- This is the upper end stop of a ball-screw lift. It turns with the screw and keeps the nut from running off.
- Screw: upright, 32 mm thread, flat top end, about 100 rpm. The end may be drilled and tapped.
- Nut: 50 mm outside, bore 32.4 mm. Its flat top face meets the stop.
- Round it: a tube of 50 mm bore that rises and falls with the nut.
- Above the screw's end: 40 mm free with the lift at its lowest.
- Force: 4.7 kN rated and up to 9 kN for a moment if the drive runs on. A switch normally slows the nut about 6 mm earlier.
- The drive starts and stops with jerks in both directions.
- One per vehicle, 200 a year.

The stop must overlap the nut's face, yet pass freely inside the tube. A disc of 44 mm does both: 3 mm clear all round, and a contact ring from about 32.4 to 43 mm. At 9 kN this bears 14 MPa, so plain S235, turned from bar and zinc-plated, is hard enough.

Two sunk M5 screws hold it, each 10 mm off the axis. A single central screw could be undone by the starting jerks; with two off the axis, the disc can't turn on the ball screw. Medium threadlocker keeps the two from working loose. At 9 kN each carries 4.5 kN on 14.2 mm², 317 MPa, which a class 8.8 screw bears.

The disc is 8 mm thick, so about 5 mm remains under the sunk heads. Its outer edges have 0.5 mm chamfers. There is a 6 mm hole through the middle.

The model, in FreeCAD:

```python
"""Stop ring."""

import math

import FreeCAD as App
import Part
from FreeCAD import Vector


def ring(radius, count, start=0):
    return around(radius, [start + 360 * k / count for k in range(count)])


def around(radius, angles):
    return [(radius * math.cos(math.radians(a)), radius * math.sin(math.radians(a))) for a in angles]


CLEAR = {3: 3.4, 4: 4.5, 5: 5.5, 6: 6.6, 8: 9, 10: 11, 12: 13.5}
SINK = 2.24  # head of an ISO 10642 screw, in diameters
LEAD_IN = 0.5
STOP_RING_T = 8
STOP_RING_BORE = 6
STOP_RING_SCREWS = ring(10, 2)


def countersunk_hole(x, y):
    """A through hole with a 90 degree countersink at the top face."""
    hole_radius = CLEAR[5] / 2
    sink_radius = SINK * 5 / 2
    sink_depth = sink_radius - hole_radius
    hole = Part.makeCylinder(hole_radius, STOP_RING_T, Vector(x, y, 0))
    sink = Part.makeCone(hole_radius, sink_radius, sink_depth, Vector(x, y, STOP_RING_T - sink_depth))
    return hole.fuse(sink)


def make_stop_ring():
    stop = Part.makeCylinder(22, STOP_RING_T)
    rims = [e for e in stop.Edges if isinstance(e.Curve, Part.Circle)]
    stop = stop.makeChamfer(LEAD_IN, rims)
    stop = stop.cut(Part.makeCylinder(STOP_RING_BORE / 2, STOP_RING_T))
    for x, y in STOP_RING_SCREWS:
        stop = stop.cut(countersunk_hole(x, y))
    return stop.removeSplitter()


result = make_stop_ring()
Part.show(result)
```
